Eight bendable legs of a plush toy hang on four steel wires that cross a flat plastic deck. Something must hold the wires down on it. Datum: the deck's top, on its centre line where the front wire crosses; x right, y rearward, z up; mm.
- The deck is 36 wide. The wires are 1.6 across, lie on it and cross the centre line at y 0, 16, 32 and 48. From there each runs outward and 20° forward on both sides.
- Pilot holes for 2.6 tapping screws at (±10, 4.5) and (±10, 36.5).
- Small braces end at y −11.7, and a hood rises from y 71.5. Above there is only soft filling, which shouldn't be cut or snagged.
- A hand that bends a leg puts up to 160 N mm on its wire, about any axis. No wire may slide, lift or roll.
- One a product, 30,000 a year.

One plate over all four wires needs only four screws. Each screw lies midway between two wires, so it presses on both alike. The plate is 32 x 65 mm, just inside the deck's edges and 0.7 mm behind the braces, with rounded corners for the filling's sake.

Its underside has four V-shaped grooves that follow the wires. They are 1.4 mm deep for wires of 1.6 mm, so the plate stands 0.2 mm off the deck and the screws' whole force goes into the wires. The V is what stops a wire from rolling: a straight one could turn in its groove when a leg is pushed up or down. Against 160 N mm of lift, the 16 mm from the middle to the edge makes it about 10 N. Roll is the harder case: over those 16 mm the V is only 5.8 mm deep, so 160 N mm makes about 27 N, still little for the two screws beside the wire.

It's moulded in ABS, 2.6 mm thick, which leaves 1.2 mm over the grooves. All of it lies in one half of the mould, without slides. The screw holes are 2.9 mm.

The model, in FreeCAD:

```python
"""Leg clamp. The brief's datum, on the deck's top at the front wire, lies at (0, -73, 7.2) here."""

import math
import FreeCAD as App
import Part
from FreeCAD import Vector

CLEAR_D = 2.9
WIRE_D = 1.6
WIRE_Z = 8
WIRE_Y = (-73, -57, -41, -25)
WIRE_VEE = 20
DECK_Z = WIRE_Z - WIRE_D / 2
CLAMP_W, CLAMP_Y, CLAMP_T, CLAMP_GAP = 32, (-84, -19), 2.6, 0.2
CLAMP_SCREWS = [(x, y) for x in (10, -10) for y in (-68.5, -36.5)]


def on_wire(pair, x):
    """A point of a leg wire where it crosses the deck. It lies in a shallow V, so that it can't roll."""
    return Vector(x, WIRE_Y[pair] - abs(x) * math.tan(math.radians(WIRE_VEE)), WIRE_Z)


low = DECK_Z + CLAMP_GAP
clamp = Part.makeBox(CLAMP_W, CLAMP_Y[1] - CLAMP_Y[0], CLAMP_T, Vector(-CLAMP_W / 2, CLAMP_Y[0], low))
clamp = clamp.makeFillet(2, [e for e in clamp.Edges if abs(e.Length - CLAMP_T) < 1e-6])
for x, y in CLAMP_SCREWS:
    clamp = clamp.cut(Part.makeCylinder(CLEAR_D / 2, CLAMP_T + 2, Vector(x, y, low - 1)))

for pair in range(len(WIRE_Y)):  # grooves, shallower than the wire
    line = [on_wire(pair, x) for x in (-CLAMP_W, 0, CLAMP_W)]
    points = [Vector(p.x, p.y - 1.05, low) for p in line] + [Vector(p.x, p.y + 1.05, low) for p in line[::-1]]
    groove = Part.Face(Part.makePolygon(points + points[:1]))
    clamp = clamp.cut(groove.extrude(Vector(0, 0, WIRE_D - CLAMP_GAP)))

result = clamp
Part.show(result)
```
